Please design the weather seal between a cable gland and the wall of its enclosure, for IP66 and IP68.

Datum is the gland's collar, a face 34.5 mm across with a 0.4 mm chamfer at its rim. From it rises a round step, 28 mm across and 2 mm high. Tightening draws the collar toward a flat, smooth wall until the step's end meets the wall, so the seal ends up in a gap of exactly 2 mm. It must not bulge out past the collar, and it must stay on the gland while that is carried about and fitted.

Conditions are rain, salt spray and oil at -20 to +80 °C. The yearly need is 20,000.

The gap is fixed at 2 mm, so the free thickness sets the squeeze: 2.5 mm gives 20%, whatever the fitter's strength.

The squeezed rubber has to go somewhere. The section is 2.5 mm wide with corners rounded 0.8 mm, and the ring is 32.6 mm outside. Its 539 mm³, pressed to 2 mm round the 28 mm step, spreads to a mean of about 33.57 mm. But the collar and the wall grip its faces, out to about 32.5 mm, and the edge between them bows like a parabola: 32.5 + 1.5 × (33.57 - 32.5) gives about 34.1 mm at half height, inside the collar's 34.5 mm. A section 2.7 mm wide would bow to about 34.6 mm and bulge past the collar by about 0.1 mm on the diameter.

The bore is 27.6 mm, so the ring is stretched by 0.4 mm and stays on the step by itself. Nitrile rubber suits the oil and the temperatures. It is compression moulded, with the parting line at half the thickness, so that flash stays off the two faces that seal.

CAD program (CadQuery, mm):

```python
"""Entry ring."""

import cadquery as cq

SHOULDER_D = 28
GASKET_W, GASKET_T, GASKET_R = 2.5, 2.5, 0.8  # the entry ring's section; squeezed, it bows out but stays inside the collar
GASKET_BORE = SHOULDER_D - 0.4  # it is stretched onto the shoulder

ring = (
    cq.Workplane("XY")
    .circle(GASKET_BORE / 2 + GASKET_W)
    .circle(GASKET_BORE / 2)
    .extrude(GASKET_T)
    .edges("%CIRCLE")
    .fillet(GASKET_R)
)

result = ring
```
